This door closes the front of a lifter's control box, outdoors; 150 a year. Datum: middle of the outer face's lower edge, x right, y up, in mm.

The box is 510 wide and 400 high. A flat sealing frame of that outline, 15 wide, sits 17.5 behind the face. The hinge's four 3.5 mm tapping screws enter the left side at y 50, 150, 250 and 350, 10 behind the face.

The door carries:
- buttons Ø16 at x −207, −174, −141, y 354
- lamp Ø12 at (0, 92)
- gauges Ø50 at (±32, 54)
- latch Ø22 with 20 mm flats at (207, 205)
- 1.1 kg charger, M4 screws at (−103 and −22, 331 and 227), (−114, 302 and 234); display, 56 square, at (−62, 279), behind an acrylic pane, 68 square and 3 thick, glued to the back of the sheet
- cell holder, M3, at (−207, 256 and 192)
- cable clips, M5, at (−175, 153), (93, 153)

A flat sheet with this many openings and a charger on it would flex and leak at the seal. I fold it to a shallow pan: 510 × 400 mm, with four flanges 17.5 mm deep. The flanges stiffen the face, reach back to the sealing frame, and give the hinge's screws a wall to enter.

The material is 1.5 mm DC01 sheet, which folds cleanly at an inner radius of 1.5 mm. The flanges stop short of each other at the corners so that all four can be folded, and welding closes the gaps. Bare DC01 rusts outdoors, so the welded door is painted all over.

The laser cuts every opening in the flat blank, so the many positions cost no extra set-up. Holes for buttons, lamp and latch are 0.2 mm over size, and those for the gauges 0.5 mm. The latch's hole keeps its flats, so the latch can't turn. The hinge's screws get 2.8 mm pilot holes.

A 56 mm square opening shows the charger's display. The pane glued behind it laps the sheet by 6 mm all round and keeps rain off the charger.

The model, in CadQuery:

```python
"""Door. A shallow pan; its face is z = 0 and its four flanges point to -z."""

import cadquery as cq

BOX_W = 510
BOX_H = 400
BOX_D = 194
SHEET = 1.5
BEND_R = 1.5
BEND_OUT = BEND_R + SHEET
DOOR_GAP = 4
DOOR_D = 17.5
DOOR_FACE = BOX_D + DOOR_GAP + SHEET + DOOR_D
HINGE_HOLE = 11
HINGE_Z, HINGE_SCREWS = BOX_D + DOOR_GAP / 2, (50, 150, 250, 350)
DOOR_BUTTONS, DOOR_BUTTON = [(-207 + 33 * k, 354) for k in range(3)], 16
WINDOW_AT, WINDOW = (-62, 279), 56
CHARGER_SCREWS = [(-103, 331), (-22, 331), (-103, 227), (-22, 227), (-114, 302), (-114, 234)]
CELL_SCREWS = [(-207, 256), (-207, 192)]
LOOM_CLIPS = [(-175, 153), (93, 153)]
LOCK_AT = (207, 205)
LOCK_D = 22
LOCK_FLAT = 20
LAMP_AT, LAMP_D = (0, 92), 12
GAUGES, GAUGE_D = [(-32, 54), (32, 54)], 50
CLEAR = {3: 3.4, 4: 4.5, 5: 5.5, 6: 6.6, 8: 9, 10: 11}
PILOT = 2.8

HALF = BOX_W / 2


def pan(plane, low, high):
    """The section of the face with a flange folded down at each end."""
    return (
        plane.moveTo(low, -DOOR_D)
        .vLineTo(-BEND_OUT)
        .tangentArcPoint((BEND_OUT, BEND_OUT))
        .hLineTo(high - BEND_OUT)
        .tangentArcPoint((BEND_OUT, -BEND_OUT))
        .vLineTo(-DOOR_D)
        .hLineTo(high - SHEET)
        .vLineTo(-BEND_OUT)
        .tangentArcPoint((-BEND_R, BEND_R))
        .hLineTo(low + BEND_OUT)
        .tangentArcPoint((-BEND_R, -BEND_R))
        .vLineTo(-DOOR_D)
        .close()
    )


sides = pan(cq.Workplane("XZ", origin=(0, BOX_H - BEND_OUT, 0)), -HALF, HALF).extrude(BOX_H - 2 * BEND_OUT)
ends = pan(cq.Workplane("YZ"), 0, BOX_H).extrude(HALF - BEND_OUT, both=True)

window = (
    cq.Workplane("XY")
    .box(WINDOW, WINDOW, 2 * SHEET)
    .edges("|Z")
    .fillet(3)
    .translate((*WINDOW_AT, 0))
)
latch_hole = (
    cq.Workplane("XY")
    .circle(LOCK_D / 2 + 0.1)
    .extrude(-SHEET)
    .intersect(cq.Workplane("XY").box(LOCK_FLAT + 0.2, LOCK_FLAT + 0.2, 4 * SHEET))
    .translate((*LOCK_AT, 0))
)
hinge_pilots = (
    cq.Workplane("YZ", origin=(-HALF, 0, 0))
    .pushPoints([(y, HINGE_Z + HINGE_HOLE - DOOR_FACE) for y in HINGE_SCREWS])
    .circle(PILOT / 2)
    .extrude(SHEET)
)

door = (
    sides.union(ends)
    .copyWorkplane(cq.Workplane("XY"))
    .pushPoints(DOOR_BUTTONS).hole(DOOR_BUTTON + 0.2, SHEET)
    .pushPoints(CHARGER_SCREWS).hole(CLEAR[4], SHEET)
    .pushPoints(CELL_SCREWS).hole(CLEAR[3], SHEET)
    .pushPoints(LOOM_CLIPS).hole(CLEAR[5], SHEET)
    .pushPoints([LAMP_AT]).hole(LAMP_D + 0.2, SHEET)
    .pushPoints(GAUGES).hole(GAUGE_D + 0.5, SHEET)
    .cut(window)
    .cut(latch_hole)
    .cut(hinge_pilots)
)

result = door
```
